Two of these close the ends of a sliding battery pack, which trims an underwater glider by its weight. The pack should weigh close to 10 kg; cells, holder and fittings make up about 7.2 kg of that. The rest has to come from these two, within 10 mm of length each.

Seen along the hull axis:
- Three 8 mm rods with M5 threads at (0, −65) and (±59, 37) tie the ends together. Nothing may stand out beyond the outer face there.
- A saddle carries the pack, its underside 36 mm above the axis and 76 mm wide. One M4 screw at each side, x = ±31, comes down into each end.
- A 40 mm square beam runs along the axis, with a guide rail 15 mm wide on top. The pack is put on from below.
- A motor, a lead screw and a draw-wire sensor lie over the pack's path, from 50 mm above the axis up.
- Rubber stops meet the outer face at (±48, 22), with up to 700 N in all. A flat inductive switch senses it at (−68, 38).
- The pack runs into a Ø200 bore.

The room is dry. Forty a year.

Here weight is the job, so the end plate is stainless steel 316, 8 mm thick: 20,400 mm² × 8 mm × 8 g/cm³ = 1.3 kg, which brings the pack to 9.8 kg. Aluminium would give 0.44 kg, and the pair would cost the pack 1.7 kg of trimming weight.

The outline is flat, so it is laser-cut; threads and countersinks follow on the mill.

- Ø196 leaves 2 mm all round in the Ø200 bore.
- The top is cut flat 46 mm above the axis, 4 mm under the draw-wire sensor.
- The notch is 44 mm wide and ends 22 mm below the axis, 2 mm clear of the beam. A step 78 mm wide at 36 mm takes the saddle.
- The M4 threads go 10 mm down into the plate's edge, in the middle of its thickness, with 2 mm of steel on either side.
- The rods' M5 screws are countersunk in the outer face, so nothing stands out toward the stops or the switch.

The model, in OpenSCAD:

```openscad
// Pack plate.

$fn = 96;

PITCH = [[2, 0.4], [2.5, 0.45], [3, 0.5], [4, 0.7], [5, 0.8], [6, 1], [8, 1.25]];
CLEAR = [[2, 2.2], [2.5, 2.9], [3, 3.4], [4, 4.5], [5, 5.5], [6, 6.6]];
PACK_TOP = 46;
PACK_NOTCH = 22;
PACK_SEAT_X = 39;
PACK_SEAT_Y = 36;
PACK_RODS = [[0, -65], [59, 37], [-59, 37]];
PACK_PLATE_R = 98;
PACK_PLATE_T = 8;
SADDLE_BOLT_X = 31;
eps = 0.01;

// Places on a face that looks aft. Holes and screw shanks run along a place's -Z.
module aft_of(z, points = [[0, 0]]) {
    for (p = points)
        translate([p.x, p.y, z])
            children();
}

module top_of(y, points) {
    for (p = points)
        translate([p[0], y, p[1]])
            rotate([-90, 0, 0])
                children();
}

module drilled(d, depth) {
    translate([0, 0, -depth])
        cylinder(d = d, h = depth + eps);
}

// A blind thread; the tap drill runs three pitches deeper.
module tapped(d, depth) {
    pitch = lookup(d, PITCH);
    drilled(d, depth);
    drilled(d - pitch, depth + 3 * pitch);
}

// For an ISO 10642 head.
module countersunk(d, depth) {
    head_r = 1.12 * d;
    drilled(lookup(d, CLEAR), depth);
    translate([0, 0, -head_r])
        cylinder(r1 = 0, r2 = head_r + eps, h = head_r + eps);
}

// A disc that is cut flat on top and notched for the beam and the saddle.
module pack_section(radius) {
    difference() {
        circle(radius, $fn = 360);
        for (c = [[radius + eps, PACK_TOP], [PACK_SEAT_X, PACK_SEAT_Y], [PACK_NOTCH, -PACK_NOTCH]])
            translate([-c.x, c.y])
                square([2 * c.x, 2 * radius]);
    }
}

difference() {
    linear_extrude(PACK_PLATE_T)
        pack_section(PACK_PLATE_R);
    aft_of(PACK_PLATE_T, PACK_RODS)
        countersunk(5, PACK_PLATE_T + eps);
    top_of(PACK_SEAT_Y, [for (side = [1, -1]) [side * SADDLE_BOLT_X, PACK_PLATE_T / 2]])
        tapped(4, 10);
}
```
